An electronics box for a rehabilitation drive, 240 × 160 mm outside with 10 mm corners, needs a top that carries its two controls. From the box's centre, M3 threads stand at (±112, ±72), and the patient stands on the +y side. The latching stop button has a 16 mm body for panels up to 3.5 mm thick, a 30 mm head, and reaches 34 mm down from the panel's front. The rocker switch snaps into an opening of 19.2 × 12.9 mm and has a 21 × 15 mm bezel. Inside, a motor's spool guard, 48 mm across at (-58, 0), reaches, with the sensor on it, to 11 mm under the top. A patient may strike the stop with 100 N. Staff want to see loose wires without opening the box. Ten a year.

Seeing inside calls for a clear sheet, and a flat one can be laser-cut complete with its openings. I choose 3 mm acrylic, within the stop button's 3.5 mm limit.

The stop goes at (-22, 54), near the patient's edge and 65 mm from the guard's axis, so its contacts hang beside the guard. That place also keeps the blow close to a wall. With the load 23 mm inside one wall of a 154 mm span, 100 N gives about 1,960 Nmm. A 60 mm strip, less the 16.2 mm hole, sees roughly 30 MPa, under half of acrylic's strength.

The switch sits at (18, 46), which leaves 14.5 mm between its bezel and the stop's head, so a hand on one doesn't catch the other. Four 3.4 mm holes match the box's threads.

The part in build123d (millimetres):

```python
"""Lid."""

from build123d import *

M3_CLEAR = 3.4
BOX_L = 240
BOX_W = 160
BOX_R = 10
LID_T = 3
BOX_SCREWS = (224, 144)
STOP_AT = (-22, 54)
SWITCH_AT = (18, 46)
STOP_HOLE_D = 16.2
SWITCH_HOLE = (19.2, 12.9)


def corners(size):
    return [(i * size[0] / 2, j * size[1] / 2) for i in (-1, 1) for j in (-1, 1)]


with BuildPart() as lid:
    with BuildSketch():
        RectangleRounded(BOX_L, BOX_W, BOX_R)
        with Locations(corners(BOX_SCREWS)):
            Circle(M3_CLEAR / 2, mode=Mode.SUBTRACT)
        with Locations(STOP_AT):
            Circle(STOP_HOLE_D / 2, mode=Mode.SUBTRACT)
        with Locations(SWITCH_AT):
            Rectangle(*SWITCH_HOLE, mode=Mode.SUBTRACT)
    extrude(amount=LID_T)

result = lid.part
```
